Each leg of a pool cleaner's float swings on a pin, and we need that pin: two per cleaner, 40,000 a year. Distances are from the cleaner's middle plane, along the pin's axis.

The leg's eye has a 10.6 mm bore and lies between 46.2 and 55.8 mm. Inboard is a fixed collar ending at 45.7 mm. Its bore is 8.5 mm wide at the bottom, 24 mm from the middle plane, and 8.9 mm near its mouth. A window crosses that bore from 28.5 to 33.5 mm and is 10.2 mm high.

The pin goes in from outside by hand, at any angle of turn, and must then hold the leg on. The leg swings freely through 137 degrees. When someone lifts the cleaner by its float, each pin takes 30 N across its axis. It works in chlorinated water with fine grit and gets no grease.

Pushing in once and staying in calls for a snap fit, so the pin is moulded in polypropylene, which flexes without cracking and bears chlorine.

From the outside in, it has a domed head of 18 mm that keeps the leg on, then a 10 mm journal, 10.6 mm long, so the eye has 1 mm of end play. An 8.4 mm shank enters the collar. Its tip is split by a slit 3 mm wide and 15 mm long, and carries two barbs of 0.75 mm. They measure 9.9 mm across, close up to pass the outer part of the collar's bore, and open again in the 10.2 mm window at any angle.

A 5.2 mm bore thins the walls to under 2 mm in the shank and about 2.6 mm in the journal, and lets the tip flex. The head stays nearly 5 mm thick round the bore, so its dome may sink a little in moulding, which only shows. The slit stops short of the collar's face, where bending is greatest: 30 N × 5.3 mm on a section modulus of 50 mm³ gives about 3 MPa. The split part just inside is weaker, and is to be tested.

CAD program (CadQuery, mm):

```python
"""Pivot cap. A domed pin: the float's leg turns on its journal, and its split tip snaps into the collar.

Z runs outward along the pin; its zero is under the head, 56.3 mm from the cleaner's middle plane.
"""

import math

import cadquery as cq

CATCH_Y = (28.5, 33.5)
CAP_D, CAP_H = 18, 6
CAP_JOURNAL_D, CAP_SHANK_D, CAP_BORE_D = 10, 8.4, 5.2
CAP_TIP_Y, CAP_BARB, CAP_BARB_W, CAP_SLIT = 29.3, 0.75, 5.4, (3, 15)
FLOAT_Y = 56
FORK_Y = 46
FLOAT_PLAY = 0.3
CAP_L = FLOAT_Y + FLOAT_PLAY - CAP_TIP_Y


def mirrored(half):
    return [*half, *[(-u, v) for u, v in reversed(half) if u]]


def upright(profile):
    """A ring about the Z axis from (radius, height) points."""
    return cq.Workplane("XZ").polyline(profile).close().revolve(360, (0, 0), (0, 1))


def cap_hollow():
    bore = upright([(0, -CAP_L - 1), (CAP_BORE_D / 2, -CAP_L - 1), (CAP_BORE_D / 2 - 0.3, CAP_H - 3.5), (1, CAP_H - 2.3), (0, CAP_H - 2.3)])
    slit = (
        cq.Workplane("XZ")
        .polyline(mirrored([(CAP_SLIT[0] / 2, -CAP_L - 1), (CAP_SLIT[0] / 2 - 0.4, CAP_SLIT[1] - CAP_L)]))
        .close()
        .extrude(CAP_SHANK_D / 2 + 1.5, both=True)
    )
    return bore.union(slit)


r, barb_z = CAP_SHANK_D / 2, CATCH_Y[1] - 0.3 - CAP_TIP_Y - CAP_L
journal = FLOAT_Y - FORK_Y + 2 * FLOAT_PLAY

barbs = upright(
    [(0, -CAP_L), (r - 0.6, -CAP_L), (r + CAP_BARB, barb_z - 1), (r + CAP_BARB, barb_z), (0, barb_z)]
).intersect(cq.Workplane("XY").box(2 * CAP_D, CAP_BARB_W, 4 * CAP_L))

# The dome's centre lies on the pin's axis
dome_h = CAP_H - 1.7
dome_r = ((CAP_D / 2) ** 2 + dome_h**2) / (2 * dome_h)
dome_mid = (CAP_D / 4, CAP_H - dome_r + math.sqrt(dome_r**2 - (CAP_D / 4) ** 2))

pin = (
    cq.Workplane("XZ")
    .polyline([
        (0, -CAP_L), (r - 0.7, -CAP_L), (r, 1.5 - CAP_L), (r, -journal), (CAP_JOURNAL_D / 2 - 0.3, -journal),
        (CAP_JOURNAL_D / 2, 0.5 - journal), (CAP_JOURNAL_D / 2, 0), (CAP_D / 2, 0.1), (CAP_D / 2, 1.7),
    ])
    .threePointArc(dome_mid, (0, CAP_H))
    .close()
    .revolve(360, (0, 0), (0, 1))
)

result = barbs.union(pin).cut(cap_hollow())
```
